This forked housing carries a robot's tilting head and the gears that swing it. Origin: swing axis y meets neck axis x. The head, 76 mm wide, swings ±122° and sweeps 60 behind y. Both arms hold 47 x 9 bearing rings, starting 45 off centre, with 40 x 4 lip seals inboard. Motor: 50 pilot, four M5 on 70 at 45°, seat x=170.5. Oiled arm, at -y (x,z): pin 9 at (54.3,0.3), 41.5 to 45.5 out; gear carrier 60 out, 5 mm dowels (78,-34), (73,39.5), M4 (68,-34), (88,-34), (105,38), (70.5,31). Dry arm: pin 20 at x=105, seat 45.5 out, three M4 on 29; cables, held by M4 clips at (28,±28) and (140,-8), 52 out, continue into the neck. Rubber stops: M4 at (94,±42), 32° from x. Forearm: 94 spigot at x=209; on 82, M6 at ±22.5°, ±90°, ±157.5° from y, 5 mm dowel on the oiled side. Covers close both arms. A 10 x 5 witness plate for the head's zero is glued under the oiled arm at x=0, z=-49, 47 out. Peak 58 N m; IP54; 1,500 yearly.

The housing needs an oil room, a dry cable room and a motor room round one open gap. I cast it in A356 in a gravity die with sand cores, because the oil room widens behind its openings. It is then machined from both arms, from the neck, from below for the witness plate and, for the stops, through the gap, and painted.

The gap is 78 mm at the middle, 1 mm clear of the head on each side, and opens outward with 1.5° of draft. Its root starts at x = 67, 7 mm outside the head's sweep, and slopes back to leave room for the full swing. Bearing and seal seats open outward, so each arm is bored from its own side.

The oiled arm's face stands at 60, where carrier and cover both seat; the dry one stands at 56. The 5 mm dowel holes fix the carrier to the bearing bores; eccentric pins, with 0.3 mm of throw, then set the gear centres. Bosses inside the oil room back the stops' blind threads, so these cannot break through and leak. A 28 mm high window leads the cables into the neck.

CAD program (CadQuery, mm):

```python
"""Fork housing."""

import math
import cadquery as cq

AXIS_5_STOP = 122
DRAFT = 1.5
EDGE = 0.5  # lead-in on turned edges and bores
CUP_FIT = 0.045
THIN_FIT = 0.02
DRILL_POINT = 0.18  # height of a 140 degree point, in diameters
REAM_STOCK, REAM_RUN_OUT = 0.2, 1  # a reamed hole is drilled so much smaller and deeper
SCREWS = {2: (0.4, 3.8, 1.5, 2.4), 2.5: (0.45, 4.5, 2, 2.9), 3: (0.5, 5.5, 2.5, 3.4), 4: (0.7, 7, 3, 4.5), 5: (0.8, 8.5, 4, 5.5), 6: (1, 10, 5, 6.6), 8: (1.25, 13, 6, 9)}


def both(half):
    """A list of places (x, y, ...) and their mirror images across x, in order round the origin."""
    return half + [(x, -y, *rest) for x, y, *rest in half[::-1] if y]


def polar(radius, angle):
    return radius * math.cos(math.radians(angle)), radius * math.sin(math.radians(angle))


def circle_of(d, count, first=0):
    return [polar(d / 2, first + 360 * k / count) for k in range(count)]


PIVOT_BEARING = (30, 47, 12, 9)
CABLE_BEARING = (30, 47, 9)  # 71906, sealed and greased for life, as the cable cheek is dry
THRUST_WASHER = (10.2, 22, 0.5)
PIVOT_SEAL = (30, 40, 4)
RIM, PINION = (1.25, 67, -0.2), (1.25, 20, 0.2)
MESH_SET, THROW = 0.1, 0.3  # eccentric pins set the spur meshes, 0.1 inside the nominal centres; the hole for the pinion's pin stands 0.3 beside the line of centres


def centres(a, b):
    return a[0] * (a[1] + b[1]) / 2 - MESH_SET


PINION_X = centres(RIM, PINION)
BEVEL_X = 105
GAP, FLOOR, GEAR_FACE, CABLE_FACE = 39, 44.5, 60, 56
NECK_D, NECK_END = 100, 212
BODY = [(52, 53, 52, 48.5, 9), (68, 55, 54, 50.5, 9), (84, 56.5, 54.5, 52, 9), (100, 57, 54.5, 52, 8.5), (116, 57, 54.5, 52, 7), (132, 57, 54.5, 51.5, 6),
        (148, 57, 54.5, 51, 5.2), (164, 56, 54, 50.5, 3.9), (180, 52, 51.5, 50, 2.5), (196, 50, 50, 50, 2), (NECK_END, 50, 50, NECK_D / 2, 2)]
GEAR_CHEEK = both([(92, 0, 53), (50, 202, -150), (-2, 0, 58)])
GEAR_CHEEK_LEVELS = [(38, 6, 4), (40, 3.2, 3.4), (44, 1.2, 2.2), (49, 0.4, 1), (54, 0.1, 0.3), (GEAR_FACE, 0, 0)]  # level, inset, further inset at the nose
CABLE_CHEEK = both([(174, 0, 15), (151, 18, 20), (118, 139, -100), (46, -10, 61.5), (0, 0, 47.5)])
CHEEK_ROUND, ROOT_ROUND = 5, 4
ROOT = [(67, 0), (69, 25, 20), (114, 60)]  # bottom of the fork: x, z, corner radius
PAD, PAD_FOOT, PAD_TOP, PAD_SLOPE, PAD_ROUND = both([(167, 4, 17), (160, 4, 17)]), 47, 57.5, 5, 2.5  # flat pad beside the neck
GEAR_ROOM = [(93, 0, 46), (0, 0, 45.5)]
LAND, LOBE_R, CORE_ROUND, FLOOR_ROUND = 5, 5.5, 3, 1.5  # sealing land, screw bosses, corners of cores
OIL_ROOM, OIL_ROOM_ROUND = both([(163, 42, 9), (140, 46.5, 40), (105, 47, 15), (72.5, 21.3, 16)]), 8
SIDE_ROOM = (155, -41, 14, 20, 56)  # x, y, length, width, height
PIVOT_BOSS_D, PIVOT_LIP_D, SEAL_SEAT, CUP_SEAT = 53, 36, 40.5, 45
PINION_PAD_D, PINION_PAD, PINION_SEAT, JOURNAL_D = 24, 45.5, 41.5, 9
WHEEL_WINDOW_D = 63
PIN_BOSS_D, PIN_BOSS, PIN_SEAT, PIN_BORE, PIN_PAD = 42, 32, 45.5, 20, 39
PIN_SCREWS = circle_of(29, 3)
GEAR_COVER_SCREWS = both([(133, 25), (84, 48), (34, 48.5), (-14, 51), (-54.5, 0)])
DOWEL_IN_HOUSING = 6
CABLE_COVER_SCREWS = both([(163, 23), (62, 44.5), (-33, 27)])
CARRIER_SCREWS, CARRIER_DOWELS, CARRIER_DOWEL = [(68, -34), (88, -34), (105, 38), (70.5, 31)], [(78, -34), (73, 39.5)], (5, 12)
CARRIER_PADS = [[CARRIER_SCREWS[0], (68, -48), (88, -48), CARRIER_SCREWS[1]], [CARRIER_SCREWS[2], (108, 47)], [CARRIER_SCREWS[3], (84, 47), (70.5, 47)]]  # they grow from the wall
CLIP_SCREWS = [(28, -28), (28, 28), (140, 8)]
CLIP_SEAT = 52
CLIP_THREAD = 7
CABLE_WINDOW_H = 28  # from the cable cheek into the neck
SERVO_ROOM_D, SERVO_FLOOR, SERVO_SEAT, SERVO_BOSS, SERVO_BOSS_D = 88, 169, 170.5, 155, 13
REGISTER_D, ARM_FACE, LUG_D, ARM_THREAD = 94, 209, 12, 12
ARM_PCD, ARM_ANGLES = 82, (22.5, 90, 157.5)  # forearm face: six M6, clear of the corners of the servo's flange, driven from pockets in the forearm
ARM_SCREWS, ARM_DOWEL_AT, ARM_DOWEL = both([polar(ARM_PCD / 2, angle) for angle in ARM_ANGLES]), polar(ARM_PCD / 2, 180), (5, 16)
THREAD = {2.5: 6.5, 3: 7, 4: 9.5, 5: 10.5}  # tapped depths
TILT_SIDE = 38
CUP_TOP = CUP_SEAT + CABLE_BEARING[2]
WHEEL_FROM = PINION_PAD + THRUST_WASHER[2]
JOURNAL_AT = (PINION_X, THROW)
SERVO_FLANGE = 60
SERVO_CORNER_D = 80
SERVO_PILOT = (50, 6)
SERVO_SCREWS = circle_of(70, 4, 45)
DAMPER_SCREW_U = 85
DAMPER_FOOT = -57.5
DAMPER_SPOT_D = 12
DAMPER_THREAD, DAMPER_BOSS = 10, [(0, 4), (11, 4), (11, -4), (5, -15, 3), (0, -15)]  # a boss in the oil room backs spot face and blind thread: radius, level
FORK_MARK_AT = (49, 47)
MARK_SPOT_D = 12
GEAR_SIDE = cq.Plane.named("XZ")
CABLE_SIDE = cq.Plane((0, 0, 0), (1, 0, 0), (0, 1, 0))
NECK = cq.Plane.named("YZ")
DAMPER_PLACES = [cq.Plane(cq.Location((0, 0, 0), (1, 0, 0), turn) * cq.Location((0, 0, 0), (0, 1, 0), AXIS_5_STOP - 180)) for turn in (0, 180)]


def band_arcs(circles, inset=0.0):
    """Start, middle and end of the arc that a taut band lays on each circle, counter-clockwise."""
    rings = [(x, y, r - inset) for x, y, r in circles]
    leave = [math.degrees(math.atan2(b[1] - a[1], b[0] - a[0]) - math.acos((a[2] - b[2]) / math.dist(a[:2], b[:2]))) for a, b in zip(rings, rings[1:] + rings[:1])]
    arcs = []
    for k, (x, y, r) in enumerate(rings):
        wrap = (leave[k] - leave[k - 1]) % 360 - (360 if r < 0 else 0)
        arcs.append([(x + u, y + v) for u, v in (polar(r, leave[k - 1] + share * wrap) for share in (0, 0.5, 1))])
    return arcs


def joined(arcs, plane, level):
    """A closed wire of arcs (start, middle, end) and sharp corners (point,), with straight lines between them."""
    sketch = cq.Workplane(plane).workplane(offset=level).moveTo(*arcs[0][0])
    for arc, following in zip(arcs, arcs[1:] + arcs[:1]):
        if len(arc) > 1:
            sketch = sketch.threePointArc(arc[1], arc[2])
        sketch = sketch.lineTo(*following[0])
    return sketch.close()


def outline(circles, inset=0.0, plane="XY", level=0):
    return joined(band_arcs(circles, inset), plane, level)


def on(plane, level, places=((0, 0),)):
    return cq.Workplane(plane).workplane(offset=level).pushPoints(places)


def lobed(circles, inset, bosses, plane, level):
    """The room inside a sealing land, which goes round its screw bosses."""
    land = outline(circles, inset).val()
    lobes = [cq.Face.makeFromWires(cq.Wire.makeCircle(LOBE_R, cq.Vector(*boss), cq.Vector(0, 0, 1))) for boss in bosses]
    room = cq.Face.makeFromWires(land).cut(*lobes).clean().Faces()[0]
    corners = [corner for corner in room.Vertices() if land.distance(corner) < 0.001 and min(math.dist(corner.toTuple()[:2], boss) for boss in bosses) < LOBE_R + 0.001]
    room = room.fillet2D(CORE_ROUND, corners)
    return on(plane, level).eachpoint(lambda place: room.moved(place), True)


def rounded(before, corner, after):
    """Start, middle and end of the arc in a corner, or the corner itself if it has no radius."""
    u, v, *radius = corner
    if not radius:
        return [(u, v)]
    r, tip = radius[0], cq.Vector(u, v)
    back, ahead = [(cq.Vector(*other[:2]) - tip).normalized() for other in (before, after)]
    half = back.getAngle(ahead) / 2
    inward = (back + ahead).normalized()
    arc = tip + back * (r / math.tan(half)), tip + inward * (r / math.sin(half) - r), tip + ahead * (r / math.tan(half))
    return [point.toTuple()[:2] for point in arc]


def polygon(corners, plane=GEAR_SIDE, level=0):
    """A polygon through (u, v) or (u, v, corner radius)."""
    return joined([rounded(*three) for three in zip(corners[-1:] + corners[:-1], corners, corners[1:] + corners[:1])], plane, level)


def turned(places, profile):
    """A turned body at each of the places, by the points (radius, level) of its profile."""
    body = polygon(profile).revolve(360, (0, 0, 0), (0, 1, 0)).val()
    return places.eachpoint(lambda place: body.moved(place), True)


def stepped_hole(places, wall, point=0.0):
    """A hole down from each of the places, by the points (radius, level) of its wall."""
    return turned(places, [(0, 0), *wall, (0, wall[-1][1] - point)])


def sink(places, d, depth, lead=0.0):
    """A blind hole with a lead-in at its mouth."""
    return stepped_hole(places, [(d / 2 + lead, 0)] * bool(lead) + [(d / 2, -lead), (d / 2, -depth)])


def drill_depth(d, depth):
    return depth + 2.5 * SCREWS[d][0]


def tapped(places, d, depth=None):
    """A blind thread with its core hole."""
    depth, core = depth or THREAD[d], (d - SCREWS[d][0]) / 2
    return stepped_hole(places, [(d / 2, 0), (d / 2, -depth), (core, -depth), (core, -drill_depth(d, depth))], 2 * core * DRILL_POINT)


def reamed(places, d, depth):
    """A blind dowel hole."""
    core = (d - REAM_STOCK) / 2
    return stepped_hole(places, [(d / 2, 0), (d / 2, -depth), (core, -depth), (core, -depth - REAM_RUN_OUT)])


def body_section(x, gear_side, cable_side, high, fullness):
    points = []
    for u, v in circle_of(2, 48, 0):
        reach = (abs(u) ** fullness + abs(v) ** fullness) ** (-1 / fullness)
        points.append(cq.Vector(x, (cable_side - gear_side) / 2 + (cable_side + gear_side) / 2 * u * reach, high * v * reach))
    return cq.Wire.assembleEdges([cq.Edge.makeSpline(points, periodic=True, parameters=list(range(len(points) + 1)))])


def fork_gap():
    """The room between the cheeks, drafted from the parting."""
    end, top = ROOT[-1]
    flare = GAP + top * math.tan(math.radians(DRAFT))
    return (
        polygon([(-70, top), (-70, 0), *ROOT], GEAR_SIDE, -flare - 1)
        .extrude(2 * (flare + 1))
        .intersect(polygon([(-GAP, 0), (GAP, 0), (flare, top), (-flare, top)], NECK, -end - 1).extrude(2 * (end + 1)))
        .edges()
        .filter(lambda edge: edge.Center().x > 60 and abs(edge.Center().y) > GAP / 2)
        .fillet(ROOT_ROUND)
        .mirror("XY", union=True)
    )


def fork_skin():
    body = cq.Solid.makeLoft([body_section(*row) for row in BODY])
    gear_cheek = cq.Solid.makeLoft([
        outline([(x + nose, z, r - nose) if x < 0 else (x, z, r) for x, z, r in GEAR_CHEEK], inset, GEAR_SIDE, level).val()
        for level, inset, nose in GEAR_CHEEK_LEVELS
    ])
    cheek = outline(CABLE_CHEEK, 0, CABLE_SIDE, GAP - 1).extrude(CABLE_FACE - GAP + 1).faces("<Y").edges().fillet(CHEEK_ROUND)
    pad = cq.Solid.makeLoft([outline(PAD, inset, GEAR_SIDE, level).val() for level, inset in ((PAD_FOOT, 0), (PAD_TOP, PAD_SLOPE))])
    pad = cq.Workplane(obj=pad).faces("<Y").edges().fillet(PAD_ROUND)
    skin = cq.Workplane(obj=body).union(gear_cheek).union(cheek).union(pad).cut(fork_gap())
    corner = cq.Vertex.makeVertex(GEAR_CHEEK[0][0] + GEAR_CHEEK[0][2], -PAD_TOP, 0)
    return skin.newObject([min(skin.edges().vals(), key=corner.distance)]).fillet(PAD_ROUND)  # the gear cheek blends into the body


def soft_box(x, y, *size):
    return cq.Workplane("XY", origin=(x, y, 0)).box(*size).edges().fillet(CORE_ROUND)


def gear_room():
    height = GEAR_FACE - FLOOR + 4
    room = (
        lobed(GEAR_ROOM, 0, GEAR_COVER_SCREWS, GEAR_SIDE, FLOOR)
        .extrude(height)
        .cut(sink(on(GEAR_SIDE, CUP_TOP), PIVOT_BOSS_D, CUP_TOP - FLOOR))
        .faces(">Y").edges().fillet(FLOOR_ROUND)
    )
    for pad in CARRIER_PADS:
        room = room.cut(outline([(*place, LOBE_R) for place in pad], 0, GEAR_SIDE, FLOOR).extrude(height))
    room = room.cut(sink(on(GEAR_SIDE, PINION_PAD, [JOURNAL_AT]), PINION_PAD_D, PINION_PAD - FLOOR))
    return room.union(on(GEAR_SIDE, WHEEL_FROM, [(BEVEL_X, 0)]).circle(WHEEL_WINDOW_D / 2).extrude(-(FLOOR + OIL_ROOM_ROUND * 2)))


def cable_room():
    room = lobed(CABLE_CHEEK, LAND, CABLE_COVER_SCREWS, CABLE_SIDE, FLOOR).extrude(CABLE_FACE - FLOOR + 4)
    for places, d, top in (([(0, 0)], PIVOT_BOSS_D, CUP_TOP), (CLIP_SCREWS, 2 * LOBE_R, CLIP_SEAT)):
        room = room.cut(sink(on(CABLE_SIDE, top, places), d, top - FLOOR))
    room = room.faces("<Y").edges().fillet(FLOOR_ROUND)
    return room.cut(sink(on(CABLE_SIDE, PIN_SEAT, [(BEVEL_X, 0)]), PIN_PAD, PIN_SEAT - FLOOR))


def servo_room():
    height = NECK_END - SERVO_FLOOR + 4
    room = on(NECK, SERVO_FLOOR).circle(SERVO_ROOM_D / 2).extrude(height)
    out = 1 + LUG_D / (ARM_PCD / 2)
    for u, v in ARM_SCREWS + [ARM_DOWEL_AT]:
        room = room.cut(outline([(u, v, LUG_D / 2), (u * out, v * out, LUG_D / 2)], 0, NECK, SERVO_FLOOR).extrude(height))
    return room.cut(servo_flange(SERVO_SEAT - SERVO_FLOOR))


def servo_flange(height):
    corners = on(NECK, SERVO_FLOOR).circle(SERVO_CORNER_D / 2).extrude(height)
    return on(NECK, SERVO_FLOOR).rect(SERVO_FLANGE, SERVO_FLANGE).extrude(height).intersect(corners)


def cable_window():
    height = FLOOR + FLOOR_ROUND - GAP
    window = on(CABLE_SIDE, GAP, [((SERVO_FLOOR + NECK_END) / 2, 0)]).rect(NECK_END - SERVO_FLOOR, CABLE_WINDOW_H).extrude(height)
    return outline(CABLE_CHEEK, LAND + FLOOR_ROUND / 2, CABLE_SIDE, GAP).extrude(height).intersect(window)


def fork_rooms():
    """What the cores leave hollow: both cheeks, the oil room and the servo's room"""
    rooms = (
        polygon(OIL_ROOM, GEAR_SIDE, -GAP)
        .extrude(2 * GAP)
        .faces("|Y").edges().fillet(OIL_ROOM_ROUND)
        .union(soft_box(*SIDE_ROOM))
        .cut(on(CABLE_SIDE, PIN_BOSS, [(BEVEL_X, 0)]).circle(PIN_BOSS_D / 2).extrude(FLOOR - PIN_BOSS))
        .cut(on(NECK, SERVO_BOSS, SERVO_SCREWS).circle(SERVO_BOSS_D / 2).extrude(SERVO_SEAT - SERVO_BOSS))
    )
    for place in DAMPER_PLACES:
        rooms = rooms.cut(turned(on(place, DAMPER_FOOT, [(DAMPER_SCREW_U, 0)]), DAMPER_BOSS))
    return rooms.union(gear_room()).union(cable_room()).union(servo_room()).union(cable_window())


fork = fork_skin().cut(fork_rooms())

for side, fit in ((GEAR_SIDE, CUP_FIT), (CABLE_SIDE, THIN_FIT)):  # seats of the pivot bearings and seals
    fork = (
        fork.cut(sink(on(side, CUP_TOP), PIVOT_BEARING[1] - fit, CUP_TOP - CUP_SEAT, EDGE))
        .cut(sink(on(side, CUP_SEAT), PIVOT_SEAL[1], CUP_SEAT - SEAL_SEAT, EDGE))
        .cut(sink(on(side, CUP_SEAT), PIVOT_LIP_D, CUP_SEAT - TILT_SIDE))
    )

fork = (
    fork.cut(sink(on(GEAR_SIDE, PINION_PAD, [JOURNAL_AT]), JOURNAL_D, PINION_PAD - PINION_SEAT))
    .cut(sink(on(CABLE_SIDE, PIN_SEAT, [(BEVEL_X, 0)]), PIN_BORE, PIN_SEAT - PIN_BOSS, EDGE))
    .cut(tapped(on(CABLE_SIDE, PIN_SEAT, [(BEVEL_X + u, v) for u, v in PIN_SCREWS]), 4))
    .cut(tapped(on(GEAR_SIDE, GEAR_FACE, GEAR_COVER_SCREWS + CARRIER_SCREWS), 4))
    .cut(tapped(on(CABLE_SIDE, CABLE_FACE, CABLE_COVER_SCREWS), 4))
    .cut(tapped(on(CABLE_SIDE, CLIP_SEAT, CLIP_SCREWS), 4, CLIP_THREAD))
    .cut(reamed(on(GEAR_SIDE, GEAR_FACE, CARRIER_DOWELS), CARRIER_DOWEL[0], DOWEL_IN_HOUSING))
    .cut(sink(on(NECK, SERVO_SEAT), SERVO_PILOT[0], SERVO_SEAT - OIL_ROOM[0][0], EDGE))
    .cut(tapped(on(NECK, SERVO_SEAT, SERVO_SCREWS), 5))
    .cut(sink(on(NECK, NECK_END), REGISTER_D, NECK_END - ARM_FACE, EDGE))
    .cut(tapped(on(NECK, ARM_FACE, ARM_SCREWS), 6, ARM_THREAD))
    .cut(reamed(on(NECK, ARM_FACE, [ARM_DOWEL_AT]), ARM_DOWEL[0], ARM_DOWEL[1] / 2))
)

for place in DAMPER_PLACES:
    foot = on(place, DAMPER_FOOT, [(DAMPER_SCREW_U, 0)])
    fork = fork.cut(foot.circle(DAMPER_SPOT_D / 2).extrude(10)).cut(tapped(foot, 4, DAMPER_THREAD))

fork = fork.cut(sink(on("XY", -FORK_MARK_AT[0], [(0, -FORK_MARK_AT[1])]), MARK_SPOT_D, 10))  # spot face for the witness plate

result = fork
```
